Stiffener for the rear wall of a lift truck's mast.

- The wall is S355, 800 wide and 15.9 thick. It has windows 320 square, with 180 mm of solid wall between them. It must not bend out of its plane when a load stands out sideways and puts 26 kNm into the mast.
- The rib is welded across the wall's rear face, which is the datum.
- A sheet housing encloses the space behind the wall: its inner faces are 397 to each side of the middle and 292 back.
- The 2 mm measuring wire of a height encoder rises 58 behind the wall, 150 to one side of the middle, and must never touch.
- Needed: 40 a year.

Standing on edge, a flat bar gives much stiffness for its weight. The rib is 100 deep and 19.05 thick, which is 1.59 million mm⁴. The 180 mm strip of wall between the windows has only 60,000 mm⁴, so the rib is some 26 times as stiff by itself.

It is sawn from S355 bar, the same steel as the wall it is welded to, and needs one drilled hole. The length is 790 mm: 5 mm short of the wall's edge at each end, and 2 mm clear of the housing's sheet.

At 100 deep, the rib reaches past the encoder's wire, so the wire goes through it. The hole is 18 mm and leaves 8 mm all round a 2 mm wire.

The part in CadQuery (millimetres):

```python
"""Wall rib."""

import cadquery as cq

T19 = 19.05
BOX_Y = 400
BOX_BACK = -1445
YOKE_BACK = -1345
HEIGHT_ENCODER = (-1387, 150)

result = (
    cq.Workplane("XY")
    .box(YOKE_BACK - BOX_BACK, 2 * (BOX_Y - 5), T19, centered=(False, True, True))
    .moveTo(HEIGHT_ENCODER[0] - BOX_BACK, HEIGHT_ENCODER[1])
    .circle(18 / 2)
    .cutThruAll()
)
```
